Needed: a guide in which a 35 mm column slides and turns, 600 a year. Datum: the underside of the 5 mm bracket plate from which it hangs, on the column's axis.
- Plate: hole 52.3 mm; four M5 on a 68 mm circle at 45°, nuts on top.
- Two flanged bushes, 39 mm outside, 26 long with a 2 mm flange of 47. They seat on end faces 9 mm above and 47 mm below the datum.
- Below, a box turns about the axis. Its roof has an 80 mm hole and rises to 14 mm below the datum.
- The guide must stop the box at 90° each way, against a plate inside it. The plate's face is 19 mm ahead of the axis, notched 42 wide, with its top edge 42 mm below the datum at the lowest position. A second plate, as high and 19 mm astern of the axis, has a notch 70 wide, through which the stop must pass. Stop torque: 41 N m.
- Side load at the lower bush: 1.5 kN.

I turn the sleeve from hollow C45 bar and bore the 39 mm seat, the spigot and the flange's face in one chucking, so the column stands square to the plate. The tube is 50 mm outside, which leaves a 5.5 mm wall and supports the bushes' 47 mm flanges.

The box's roof comes within 14 mm of the plate. An 8 mm flange with M5 heads below it would leave 1 mm, so the heads are sunk 5 mm and the gap stays at 6.

For the swivel stop I leave a collar at the lower end and mill it down to one lug, 38 mm wide and 6 high, reaching 36 mm from the axis. Half its width equals the plate's 19 mm distance, so its flank lies flat on the plate at exactly 90°. At its tip, 30.6 mm out, the stop torque makes 1.3 kN. Radii of 9 mm lead that into the tube. The 36 mm reach also passes the 80 mm hole, and the rear plate's notch, where the lug swings 30.6 mm out and has 35.

CAD program (CadQuery, mm):

```python
"""Sleeve. z is up and -y ahead; the datum, the plate's underside, lies at z = 154 (FLOOR_Z)."""

import math
import cadquery as cq

CLEAR = {4: 4.5, 5: 5.5, 6: 6.6, 8: 9}  # ISO 273 medium
LEAD = 0.5
SLEEVE_D, SLEEVE_Z, SLEEVE_SPIGOT, SLEEVE_FLANGE, SLEEVE_FLANGE_T, SLEEVE_PCD = 50, (107, 163), 52, 80, 8, 68
SLEEVE_SINK = (9.5, 5)  # the screws' heads lie in the flange
STOP_R, STOP_W, STOP_H, STOP_BLEND = 36, 38, 6, 9  # the lug that ends the swivel, inside the box
BUSH_D = 39
BUSH_T = 2
WING_T = 5
FLOOR_TOP = 159
FLOOR_Z = FLOOR_TOP - WING_T


def at_angle(radius, degrees):
    return radius * math.cos(math.radians(degrees)), radius * math.sin(math.radians(degrees))


SLEEVE_FLANGE_Z = FLOOR_Z - SLEEVE_FLANGE_T
SLEEVE_BOLTS = [at_angle(SLEEVE_PCD / 2, a) for a in (45, 135, 225, 315)]


def stop_lug(z):
    """The sleeve's lower end, from z up; the lug points astern."""
    plane = cq.Workplane("XY", origin=(0, 0, z))
    corner_y = math.sqrt((SLEEVE_D / 2) ** 2 - (STOP_W / 2) ** 2)  # where the lug's sides meet the tube
    return (
        plane.circle(STOP_R).extrude(STOP_H)
        .intersect(plane.box(STOP_W, STOP_R + 1, STOP_H, centered=(True, False, False)))
        .union(plane.circle(SLEEVE_D / 2).extrude(STOP_H))
        .edges("|Z")
        .edges(cq.selectors.BoxSelector((-STOP_W / 2 - 1, corner_y - 1, z), (STOP_W / 2 + 1, corner_y + 1, z + STOP_H)))
        .fillet(STOP_BLEND)
        .cut(plane.circle(SLEEVE_D / 2 - 1).extrude(STOP_H))
    )


(low, high), bush, tube, spigot, flange = SLEEVE_Z, BUSH_D / 2, SLEEVE_D / 2, SLEEVE_SPIGOT / 2, SLEEVE_FLANGE / 2
sleeve = (
    cq.Workplane("XZ")
    .polyline([(bush + BUSH_T, low), (tube, low), (tube, SLEEVE_FLANGE_Z), (flange - LEAD, SLEEVE_FLANGE_Z), (flange, SLEEVE_FLANGE_Z + LEAD), (flange, FLOOR_Z), (spigot, FLOOR_Z),
               (spigot, high - LEAD), (spigot - LEAD, high), (bush + BUSH_T, high), (bush, high - BUSH_T), (bush, low + BUSH_T)])
    .close()
    .revolve(360, (0, 0, 0), (0, 1, 0))
    .union(stop_lug(low))
    .copyWorkplane(cq.Workplane(cq.Plane((0, 0, SLEEVE_FLANGE_Z), (1, 0, 0), (0, 0, -1))))
    .pushPoints(SLEEVE_BOLTS)
    .cboreHole(CLEAR[5], SLEEVE_SINK[0], SLEEVE_SINK[1], SLEEVE_FLANGE_T)
)

result = sleeve
```
